A valve cabinet of 2 mm sheet is closed by a shallow door, whose ends meet the cabinet's side walls edge to edge 135 mm from the cabinet's back. Four pieces per door, 600 a year, must be fixed to the door and hold it to the walls from inside. Depths are from the cabinet's back, heights from each piece's centreline. M4 x 6 screws enter the front wall at depths 112 and 96, on the centreline. In the rear wall they enter at depth 96 on the centreline, and at depth 112, 25 mm above and below it. One front position also takes a knob's M4 stud through the door's end at depth 142. The door weighs under 3 kg; the air may carry oil mist.

The piece has to lap two sheets that only touch at their edges, so it is a flat tab behind both. It is 62 x 64 mm, laser-cut from 3 mm S235. Fourteen millimetres lie inside the door's end, where it is welded, and 48 mm reach into the cabinet.

The front and rear walls have different screw patterns. One tab carries all five M4 holes, so a single cut part fits every position and the unused holes stay hidden. The threads are cut after welding, when heat can no longer spoil them.

A 6 mm screw has 4 mm left behind the wall. It fills the tab's 3 mm, just over four turns, which is ample for a light door. The holes keep at least 7 mm from their centres to the edge, and the corners are rounded to R3.

The model, in CadQuery:

```python
"""Door tab. Its origin lies on the centreline, 112 mm from the cabinet's back, in the face that meets the wall; x runs toward the door."""

import cadquery as cq

DOOR_TAB = (62, 64, 3)
DOOR_SCREW_DEEP = 112
TAB_SCREWS = {1: [(0, 0), (-16, 0)], -1: [(0, 25), (-16, 0), (0, -25)]}  # in the front wall and the rear one
KNOB_OUT = 30
DOOR_TAB_FROM = DOOR_SCREW_DEEP - 25

tab = (
    cq.Workplane("XY", origin=(DOOR_TAB_FROM - DOOR_SCREW_DEEP, 0, 0))
    .box(*DOOR_TAB, centered=(False, True, False))
    .edges("|Z")
    .fillet(3)
    .faces(">Z")
    .workplane(origin=(0, 0, 0))
    .pushPoints(sorted({*TAB_SCREWS[1], *TAB_SCREWS[-1], (KNOB_OUT, 0)}))
    .hole(4)
)

result = tab
```
